Core of a hand-tightened three-jaw chuck under a stirrer. Heights run up from its nose face.

- Spindle: shoulder at 52 mm; below it a 16.48 mm register, 5 mm long, then an M16 × 1 thread to 35 mm. Tool shafts up to 10 mm pass through.
- Jaws: three 5.95 mm rods, 120 degrees apart, leaning outwards by 15 degrees; axes 3.2 mm from the centre at height 0.
- Nut: at 18 to 24 mm, 21 mm bore. It thrusts up through 28 balls on a 30.6 mm circle, with tops at 26.5 mm.
- Sleeve: 20.3 mm bore, turning at 3.3 to 5.8 mm, on a 20 × 1.2 shaft circlip.
- Grip ring: 21.9 mm bore with flats 20.1 mm apart, at 46.5 to 52 mm; passes 2 N m.
- Room inside both, from 24 to 41 mm: 35 mm across.
- Loads: 680 N a jaw; 83 N sideways, 156 mm below the shoulder.
- 3,000 a year.

Spindle, jaws and ball thrust meet in this piece, on one axis. I turn it from 42CrMo4, then mill the flats and ream the slanted bores.

A 16.5 mm register centres it on the spindle with 0.02 mm of play. The thread pulls the top face against the shoulder, which takes the 83 × 0.156 = 13 N m of a struck paddle.

The jaws slide in 6 mm bores, guided by the nose below the nut and by the 33.6 mm flange above it. The flange's underside carries at least 3 × 680 × tan 15° = 550 N from the balls, so it is induction hardened and ground.

Each slanted bore breaks out through the nose's side and into the 10.5 mm passage. A groove outside and a recess inside end those walls at about 1 mm, not in feather edges.

Two flats, 20 mm apart, keep the grip ring from turning; a groove takes the circlip.

The model, in build123d:

```python
"""Chuck body."""

from build123d import *

SPINDLE_BORE = 10.5
NOSE_D = 16
REGISTER_D = 16.5
REGISTER_L = 5
CHUCK_L = 52
BODY_D, FLANGE_D, FLANGE_Z, FLANGE_TOP, BODY_BOSS_D, BODY_BORE_Z, BODY_THREAD_Z = 20, 33.6, 26.5, 35, 22, 32, 33.5
BODY_REGISTER_Z = CHUCK_L - REGISTER_L - 0.5
OUTER_RELIEF, INNER_RELIEF = (16.6, 10, 16.5), (13.4, 17.5, 22.5)  # diameter, from, to: the jaws' bores break out here
JAW_BORE = 6
JAW_LEAN = 15
JAW_R = 3.2
NOSE_CLIP_D = 19
NOSE_CLIP_W = 1.3
NOSE_CLIP_Z = 1.8
BOSS_FLATS = 20
BOSS_FLAT_L = 6.3
JAW = Pos(JAW_R, 0, 0) * Rot(0, JAW_LEAN, 0)


def turned(profile, rounds=()):
    """A body of revolution about Z from (radius, z) corners; rounds are (index of a corner, radius)."""
    with BuildPart() as body:
        with BuildSketch(Plane.XZ) as section:
            with BuildLine():
                Polyline(*profile, close=True)
            make_face()
            for k, radius in rounds:
                fillet(section.vertices().sort_by_distance(profile[k])[0], radius)
        revolve(axis=Axis.Z)
    return body.part


def ring(outside, bore, z0, z1):
    return turned([(bore / 2, z0), (outside / 2, z0), (outside / 2, z1), (bore / 2, z1)])


def jaw_places():
    return [Rot(0, 0, 120 * k) for k in range(3)]


bore, body, flange, boss, register, thread = (d / 2 for d in (SPINDLE_BORE, BODY_D, FLANGE_D, BODY_BOSS_D, REGISTER_D, NOSE_D))
with BuildPart() as chuck:
    add(turned([(bore, 0), (body - 0.3, 0), (body, 0.3), (body, FLANGE_Z), (flange, FLANGE_Z), (flange, FLANGE_TOP), (boss, FLANGE_TOP), (boss, CHUCK_L - 0.5),
                (boss - 0.5, CHUCK_L), (register + 0.4, CHUCK_L), (register, CHUCK_L - 0.4), (register, BODY_REGISTER_Z), (thread, BODY_REGISTER_Z), (thread, BODY_THREAD_Z),
                (thread - 0.5, BODY_THREAD_Z), (thread - 0.5, BODY_BORE_Z), (bore, BODY_BORE_Z)]))
    with Locations((0, 0, CHUCK_L)), PolarLocations(BOSS_FLATS / 2, 2, 90):
        Box(2, BODY_BOSS_D, BOSS_FLAT_L, align=(Align.MIN, Align.CENTER, Align.MAX), mode=Mode.SUBTRACT)
    add(ring(FLANGE_D, NOSE_CLIP_D, NOSE_CLIP_Z, NOSE_CLIP_Z + NOSE_CLIP_W), mode=Mode.SUBTRACT)
    add(ring(FLANGE_D, *OUTER_RELIEF), mode=Mode.SUBTRACT)
    add(ring(INNER_RELIEF[0], 0, *INNER_RELIEF[1:]), mode=Mode.SUBTRACT)
    with Locations(*[place * JAW for place in jaw_places()]):
        Cylinder(JAW_BORE / 2, 2 * CHUCK_L, mode=Mode.SUBTRACT)

result = chuck.part
```
